Tools bolt to the last piece of our robot arm, and that piece is yours. Measure forward from the wrist housing's end face, which is 94 across.

The output hub of the last joint is 32 across and meets your part at 26, through a thin friction shim. It has six M3 threads on a 24 circle and a 3 mm dowel. Round it, a sensor 60 across with its screw heads reaches 23. Further out, fixed screw heads stand 3 proud of the housing, out to 80 across; your part turns over them.

The tool's face is at 39 and follows ISO 9409-1-50-4-M6: 31.5 H7 pilot, four M6 on a 50 circle, 6 H7 dowel hole. Tools have a pilot 4 high.

It carries 10 kg and a 150 N push along the axis, and stops with up to 49 N m. The joint's zero must be visible: the housing's rim has a 3 mm notch, which at zero lies opposite the hub's dowel. A strap 9 wide ties the tool's cable round your part, from 1 to 10. Twenty a year, used indoors.

The standard face, the hub's pilot and the covering skirt share one axis, so this is a turned part, drilled and tapped on the mill. 6061-T6 takes the M6 threads and needs no coating indoors.

The front is 74 mm across. Behind it the part widens to a 92 mm skirt that closes the joint to a 1 mm gap. Inside, a recess 82 across and 5 deep turns clear of the fixed screw heads, and a 64 mm pocket clears the sensor by 2 mm all round and its heads by 1 mm.

Between hub and tool lies a 4 mm floor with the six M3 holes. The pilot bore is 9 deep: screw heads take 3, the tool's pilot 4, and 2 mm remain. The M6 threads run through 15 mm into the pocket, which gives good hold in aluminium. A notch in the skirt's edge marks zero at the gap, but it is only 4 mm long and lies wholly under the cable strap, so it can be seen only with the strap off. A second notch in line with the first therefore shows the zero: 3 mm wide, milled from the side into the cone from 9 to 16 with its floor 42 mm from the axis. It starts 1 mm under the strap, so that 6 mm show in front of it.

CAD program (build123d, mm):

```python
"""Tool flange. z = 0 is the face that the joint's drive is bolted on, 19 behind the wrist housing's end face; +z points to the tool."""

import math
from types import SimpleNamespace as Sizes
from build123d import *

CLEAR = {3: 3.4, 4: 4.5, 5: 5.5, 6: 6.6, 8: 9, 12: 13.5}
CAP_HEAD = {3: 5.5, 4: 7, 5: 8.5, 6: 10, 8: 13, 12: 18}  # ISO 4762
LEAD = 0.5  # lead-in chamfer
FLANGE_REACH = 130
SEAM = 1  # gap between two links
LARGE_PLUG = Sizes(poles=44, l=28, w=16, deep=12, h=19, stand=26, grams=18)
MIDDLE_PLUG = Sizes(poles=32, l=24, w=14, deep=12, h=16, stand=26, grams=13)
SMALL_PLUG = Sizes(poles=20, l=18, w=9, deep=9, h=13, stand=18, grams=7)
M85 = Sizes(size=85, watts=600, grams=670, can=101, bore=56, stack=26, head=7, shield=8, spacer=35, spacer_m=4, spacer_pcd=93, board=80, plugs=31, coupling=LARGE_PLUG,
            front=(35, 47, 7), rear=(30, 42, 7), bearings=(6807, 6806), cam_seat=32, rotor_seat=38, hollow=25, tube=(22, 1), tube_seal=(28, 4),
            brake=Sizes(d=72, h=20, pcd=63, m=4, screw=25, torque=3, grams=480))
M70 = Sizes(size=70, watts=350, grams=340, can=84, bore=46, stack=18, head=6, shield=8, spacer=30, spacer_m=3, spacer_pcd=77, board=70, plugs=27, coupling=MIDDLE_PLUG,
            front=(30, 42, 7), rear=(25, 37, 7), bearings=(6806, 6805), cam_seat=28, rotor_seat=33, hollow=20, tube=(18, 0.5), tube_seal=(24, 3),
            brake=Sizes(d=60, h=17, pcd=52, m=3, screw=25, torque=1.5, grams=290))
M50 = Sizes(size=50, watts=100, grams=135, can=64, bore=33, stack=14, head=5, shield=6, spacer=28, spacer_m=3, spacer_pcd=57, board=62, plugs=24, coupling=SMALL_PLUG,
            front=(20, 32, 7), rear=(17, 26, 5), bearings=(6804, 6803), cam_seat=19, rotor_seat=23, hollow=13, tube=(12, 0.5), tube_seal=(16, 3),
            brake=Sizes(d=44, h=14, pcd=37, m=3, screw=20, torque=0.6, grams=130))
for motor in (M85, M70, M50):  # stations along the axis, from the face that the drive is bolted on
    motor.shield_z = -(2 * motor.head + motor.stack)
    motor.can_z = motor.shield_z - 2
    motor.brake_z = motor.can_z - motor.shield
    motor.shaft_z = motor.brake_z - motor.brake.h - 6
    motor.ring_z = motor.shaft_z - 6
    motor.board_z = motor.brake_z - motor.spacer
    motor.tube_z = motor.board_z - 4
    motor.lug_r = motor.size / 2 + 2.5
    motor.brake_seat, motor.ring_seat = motor.rear[0] - 0.5, motor.rear[0] - 1
    motor.ring = motor.rear[0] + 9
    motor.lead_r = (motor.bore + motor.size) / 4
G32 = Sizes(size=32, motor=M85, ratio=160, grams=(195, 300, 440, 930, 970), d=142, pcd=132, m=5, screws=(35, 45, 30), flange=8, hat=3, ring=25, spline=13, out=110, out_pcd=100,
            bore=118, rim=10, rim_n=16, hub=68, hub_pcd=56, hub_m=6, hub_n=8, hub_screw=20, floor=10, way=40, dowel=5, neck_hole=10, neck_pcd=79)
G25 = Sizes(size=25, motor=M70, ratio=120, grams=(105, 170, 280, 350, 370), d=110, pcd=102, m=4, screws=(25, 35, 30), flange=7, hat=3, ring=16, spline=14, out=85, out_pcd=77,
            bore=92, rim=8, rim_n=8, hub=52, hub_pcd=42, hub_m=5, hub_n=8, hub_screw=16, floor=9, way=32, dowel=4, neck_hole=7.5, neck_pcd=61)
G20 = Sizes(size=20, motor=M50, ratio=100, grams=(60, 100, 190, 160, 160), d=90, pcd=84, m=3, screws=(18, 25, 25), flange=6, hat=2, ring=11, spline=14, out=70, out_pcd=62,
            bore=75, rim=7, rim_n=8, hub=40, hub_pcd=32, hub_m=4, hub_n=6, hub_screw=16, floor=8, way=24, dowel=3, neck_hole=6, neck_pcd=48)
G17 = Sizes(size=17, motor=M50, ratio=80, grams=(50, 70, 125, 135, 120), d=80, pcd=74, m=3, screws=(18, 25, 25), flange=6, hat=2, ring=11, spline=12, out=60, out_pcd=54,
            bore=68, rim=7, rim_n=8, hub=32, hub_pcd=24, hub_m=3, hub_n=6, hub_screw=10, floor=4, way=14, dowel=3, neck_hole=5, neck_pcd=40)
HUB_PILOT = 2
SPIGOT = 2
FRICTION_SHIM = 0.1
for gear in (G32, G25, G20, G17):
    gear.mouth = gear.flange + gear.hat + gear.ring
    gear.sensor_z = gear.mouth + 1 + gear.spline
    gear.hub_z = gear.sensor_z + gear.rim + gear.m + 1 + HUB_PILOT
    gear.hub_top = gear.hub_z - FRICTION_SHIM
    gear.recess = gear.sensor_z + SPIGOT + 0.5
    gear.rim_face = gear.sensor_z + FRICTION_SHIM
    gear.rim_z = gear.sensor_z + gear.rim
    gear.cup = round(gear.size * 2.54)
    gear.race = (gear.pcd + gear.out_pcd) / 2 - 2
    gear.spigot = gear.out_pcd - 2 * gear.m
    gear.hat_pilot = gear.pcd - 3 * gear.m
    gear.skirt = gear.d + 2
    gear.spot = gear.hub_pcd + CAP_HEAD[gear.hub_m] + 1
    gear.thread = gear.screws[1] - gear.mouth + 1
QUARTER = -90  # the drive stands turned by this in the wrist housing; the zero mark is turned back, to meet the housing's
MARK = Sizes(w=3, deep=1.5, l=4)  # notches on both sides of a seam, which line up at the axis's zero
WRIST = Sizes(a=(53, 92), b=(47, 91), bulge=6, gear_a=G20, gear_b=G17, rim=86, face=36, cap=83, dome=28, mark=1)
FLANGE = Sizes(d=74, skirt=92, pcd=50, pilot=31.5, dowel=6, m=6)  # ISO 9409-1-50-4-M6
FRONT_MARK = Sizes(z=(9, 16), floor=42)  # second zero notch, seen in front of the cable strap: from the wrist housing's end face, and its floor from the axis


def bevelled(points):
    """Corners (r, z) of a closed outline; one with a third number is chamfered by it."""
    corners = []
    for before, point, after in zip(points[-1:] + points, points, points[1:] + points[:1]):
        if len(point) == 2:
            corners.append(point)
            continue
        for other in (before, after):
            share = point[2] / math.dist(point[:2], other[:2])
            corners.append(tuple(p + (o - p) * share for p, o in zip(point[:2], other)))
    return corners


def half_section(points, plane=Plane.XZ):
    with BuildSketch(plane) as sketch:
        Polygon(*bevelled(points), align=None)
    return sketch.sketch


def circle_of(d, count, start=0):
    return [(d / 2 * math.cos(math.radians(start + 360 * k / count)), d / 2 * math.sin(math.radians(start + 360 * k / count))) for k in range(count)]


def bores(points, d, z0, z1, plane=Plane.XY, mode=Mode.SUBTRACT):
    """Round holes (or bosses) at points of a plane, between two heights over it."""
    with BuildSketch(plane.offset(z0)) as sketch:
        with Locations(*points):
            Circle(d / 2)
    extrude(sketch.sketch, z1 - z0, dir=plane.z_dir, mode=mode)


def block(x, y, z, corner=0, mode=Mode.ADD, plane=Plane.XY):
    """A block between the limits x, y and z, with its upright corners rounded."""
    with BuildSketch(plane.offset(z[0])) as sketch:
        with Locations((sum(x) / 2, sum(y) / 2)):
            RectangleRounded(x[1] - x[0], y[1] - y[0], corner) if corner else Rectangle(x[1] - x[0], y[1] - y[0])
    extrude(sketch.sketch, z[1] - z[0], dir=plane.z_dir, mode=mode)


def span(size, middle=0):
    return (middle - size / 2, middle + size / 2)


def hub_holes(g):
    return circle_of(g.hub_pcd, g.hub_n, 22.5 if g.hub_n == 8 else 0)


def hub_dowel(g):
    return [(0, g.hub_pcd / 2)]


def zero_mark(g, plane, r):
    """On the rim of radius r, toward -x if r is negative."""
    block(sorted((r - math.copysign(MARK.deep, r), r + math.copysign(5, r))), span(MARK.w), (g.mouth - MARK.l, g.mouth + SEAM + MARK.l), 1.4, Mode.SUBTRACT, plane)


FLANGE_Z = FLANGE_REACH - WRIST.b[1] + G17.mouth  # its face, in the drive's frame


def tool_flange_profile():
    g, face = G17, FLANGE_Z
    skirt, floor = g.mouth + SEAM, g.hub_z - HUB_PILOT
    return [(g.skirt / 2, skirt, LEAD), (FLANGE.skirt / 2, skirt, LEAD), (FLANGE.skirt / 2 - 1, skirt + 9), (FLANGE.d / 2 + 2, floor + 2), (FLANGE.d / 2, floor + 3), (FLANGE.d / 2, face, LEAD),
            (FLANGE.pilot / 2, face, LEAD), (FLANGE.pilot / 2, g.hub_z + g.floor), (g.way / 2, g.hub_z + g.floor), (g.way / 2, g.hub_z), (g.hub / 2, g.hub_z), (g.hub / 2, floor, LEAD),
            (g.out / 2 + 2, floor), (g.out / 2 + 2, skirt + 5), (g.skirt / 2, skirt + 5)]


def flange_holes():
    return circle_of(FLANGE.pcd, 4, 45)


g = G17
with BuildPart() as flange:
    revolve(half_section(tool_flange_profile()), Axis.Z)
    bores(hub_holes(g), CLEAR[g.hub_m], g.hub_z, g.hub_z + g.floor)
    bores(hub_dowel(g), g.dowel + 0.05, g.hub_z, g.hub_z + g.floor)
    bores(flange_holes(), FLANGE.m, g.hub_z - HUB_PILOT, FLANGE_Z)
    bores([(0, FLANGE.pcd / 2)], FLANGE.dowel, FLANGE_Z - 7, FLANGE_Z)
    zero_mark(g, Plane.XY.rotated((0, 0, -QUARTER)), -FLANGE.skirt / 2)
    block(span(MARK.w), [g.mouth + z for z in FRONT_MARK.z], (FRONT_MARK.floor, FLANGE.skirt / 2), 1.4, Mode.SUBTRACT, Plane.XZ)  # in line with the first, toward -y

result = flange.part
```
